Design the upright shaft of a small submerged pump, 200 a year. A rotor in a dry can turns an impeller in sea water at 2,800 rpm, with 0.42 N m, or 0.8 N m at peak.

Datum: the shaft's lower end, heights upward.

- Bearings 608, 8 mm bore: 0 to 7 mm and 40 to 47 mm, pressed on from the two ends. The lower one's outer ring rests on the can. A spring pushes the upper one down with 30 N.
- Rotor, bore 8.05 mm, glued: 14 to 34 mm.
- Twin-lip seal 8 x 19 x 7: 50 to 57 mm.
- Nylon impeller: bore 6.2 mm with a flat, from 86 to 106 mm, held by an M4 locknut and washer 5.8 mm high together. Water pushes it down with about 33 N.

The outlet duct leaves room up to 150 mm.

The upper end runs in the sea, so I turn the shaft from 316 stainless. It is 114 mm long.

Up to 47 mm it is ground to 8.005 mm, a light press in both bearings. Two clip grooves sit on the bearings' inner sides. Spring and water both push down, and the lower clip passes that on to the lower bearing. From there the shaft is 7.9 mm, so the upper bearing slides over the seal's land. The land is hard chromed against wear by the lips.

The impeller sits on a shoulder at 86 mm. Its 6 mm seat has a flat 0.9 mm deep for the torque. The seat stands 0.3 mm above the hub, so the nut clamps steel and the nylon cannot creep loose.

The flatted 6 mm seat is the weakest section in torsion: peak torque gives about 0.95 x 800 / 3³ = 28 MPa there, where 0.95 allows for the flat. The 8 mm size keeps the overhang stiff: even with 0.1 kg at the impeller, it would first whirl near 20,000 rpm.

The part in FreeCAD (millimetres):

```python
"""Pump shaft. Z runs upward, and the shaft's lower end, the datum, lies at z = 116."""

import FreeCAD as App
import Part
from FreeCAD import Vector

SHAFT_GRIP = 0.005
LAND_UNDER = 0.1
JOURNAL_D = 8
CAN_FLOOR = 123
TOP_BEARING_Z = 156
PUMP_SHAFT_Z = CAN_FLOOR - 7
IMPELLER_Z = 202
IMPELLER_HEIGHT = 20
IMPELLER_BORE = 6
PUMP_CLIPS, PUMP_GROOVE, PUMP_CLIP_ROOT, PUMP_FLAT = (CAN_FLOOR, TOP_BEARING_Z - 1.05), 0.75, 6, 0.9  # grooves for DIN 6799 6
PUMP_SHAFT_D, STUD_D, STUD_Z, PUMP_SHAFT_TOP = JOURNAL_D + SHAFT_GRIP, 4, IMPELLER_Z + IMPELLER_HEIGHT + 0.3, 230  # the nut clamps on steel, not on the impeller
STUD_ROOT, STUD_RELIEF, PUMP_LAND_D, PUMP_STEP_Z = 3, 1.3, JOURNAL_D - LAND_UNDER, TOP_BEARING_Z + 7
PUMP_SHAFT = [(JOURNAL_D - 1, PUMP_SHAFT_Z), (PUMP_SHAFT_D, PUMP_SHAFT_Z + 0.5), (PUMP_SHAFT_D, PUMP_STEP_Z), (PUMP_LAND_D, PUMP_STEP_Z + 0.3),
              (PUMP_LAND_D, IMPELLER_Z - 1), (PUMP_LAND_D - 0.6, IMPELLER_Z), (IMPELLER_BORE, IMPELLER_Z),
              (IMPELLER_BORE, STUD_Z - 0.2), (IMPELLER_BORE - 0.4, STUD_Z), (STUD_D, STUD_Z), (STUD_D, PUMP_SHAFT_TOP - 0.5), (STUD_D - 1, PUMP_SHAFT_TOP)]


def turned(points):
    """A turned piece, from diameters and heights."""
    pieces = []
    for (d0, z0), (d1, z1) in zip(points, points[1:]):
        if z0 == z1:
            continue
        if d0 == d1:
            pieces.append(Part.makeCylinder(d0 / 2, z1 - z0, Vector(0, 0, z0)))
        else:
            pieces.append(Part.makeCone(d0 / 2, d1 / 2, z1 - z0, Vector(0, 0, z0)))
    return pieces[0].multiFuse(pieces[1:]).removeSplitter()


def ring(inner, outer, z0, height):
    base = Vector(0, 0, z0)
    return Part.makeCylinder(outer / 2, height, base).cut(Part.makeCylinder(inner / 2, height, base))


part = turned(PUMP_SHAFT)
for z in PUMP_CLIPS:
    part = part.cut(ring(PUMP_CLIP_ROOT, JOURNAL_D + 1, z, PUMP_GROOVE))
part = part.cut(ring(STUD_ROOT, STUD_D + 1, STUD_Z, STUD_RELIEF))  # behind the M4 thread
part = part.cut(Part.makeBox(IMPELLER_BORE, IMPELLER_BORE, STUD_Z - IMPELLER_Z,
                             Vector(-IMPELLER_BORE / 2, IMPELLER_BORE / 2 - PUMP_FLAT, IMPELLER_Z)))

result = part.removeSplitter()
Part.show(result)
```
